- A press brake's pump motor hangs by its feet on the rear wall of the oil tank. This part lies between wall and feet.
- Datum: the middle of the four foot holes, on the wall's outer face.
- Motor: four M10 bolts at 178 mm (level) by 216 mm (upright). They reach 13 mm beyond the feet. The feet cover -116 to 101 along the motor and 128 up and down.
- Wall: 8 mm steel with oil behind it, flat from 138 below the datum to 122 above. There the tank's cover begins, whose rim stands 8 mm out from the wall.
- Load: motor, pump and their housing, about 85 kg, with their axis 132 mm out from the feet.
- The bolts must come out and go back without draining the tank.
- Yearly need: 300.

The motor needs deep threads, but a hole through the wall would let the oil out. So the threads sit in a plate of their own, welded on the wall.

The plate is 20 mm thick, for two reasons. The bolts reach 13 mm into it and stay clear of the wall. It also lifts the feet 12 mm clear of the cover's rim, which their upper ends overlap.

It measures 246 x 258 mm. It backs the feet over their whole length, and in height it uses nearly all of the wall's flat part, so it stands off centre: 136 below the datum and 122 above.

Its top edge touches the cover and fills the corner under the rim, where the cover is welded to the wall. With a square edge the seam would stay open over these 246 mm, and oil that splashes through it could run down behind the plate and out through the tapped holes. So the upper rear edge has a 5 mm bevel. There it is welded to the wall and ground flush before the cover goes on. The cover's weld then runs between the rim and the plate's top, and at both ends of the plate it turns in under the rim to the wall. A 5 mm weld leaves 7 of the 12 mm between rim and feet.

The load on the threads is small. The weight pulls with 85 × 9.81 × 0.132 = 110 N·m, which over 216 mm is 0.5 kN for the two upper bolts together.

Mild steel S235 is enough and welds well to the tank. The blank is flame-cut and bevelled, then drilled and tapped in a jig.

CAD program (CadQuery, mm):

```python
"""Motor pad. Its origin is on the wall's outer face; the brief's datum lies at X = 178. Z is up, and the motor is toward -Y."""

import cadquery as cq

MOTOR_PAD_T = 20
WELD_BEVEL = 5  # on the upper rear edge, welded to the wall and ground flush before the cover goes on
MOTOR_FEET = [(x, z) for x in (89, 89 + 178) for z in (-108, 108)]  # IEC 132M feet

pad = (
    cq.Workplane("XZ")
    .moveTo(55, -136)
    .rect(301 - 55, 122 + 136, centered=False)
    .extrude(MOTOR_PAD_T)
    .edges("|Y")
    .fillet(6)
)
pad = pad.cut(cq.Workplane("XZ").pushPoints(MOTOR_FEET).circle(10 / 2).extrude(MOTOR_PAD_T))

# The wedge that cuts the bevel stands 1 mm out of the plate's top and rear
wedge = [(1, 121 - WELD_BEVEL), (1, 123), (-1 - WELD_BEVEL, 123)]
pad = pad.cut(cq.Workplane("YZ").polyline(wedge).close().extrude(400))

result = pad
```
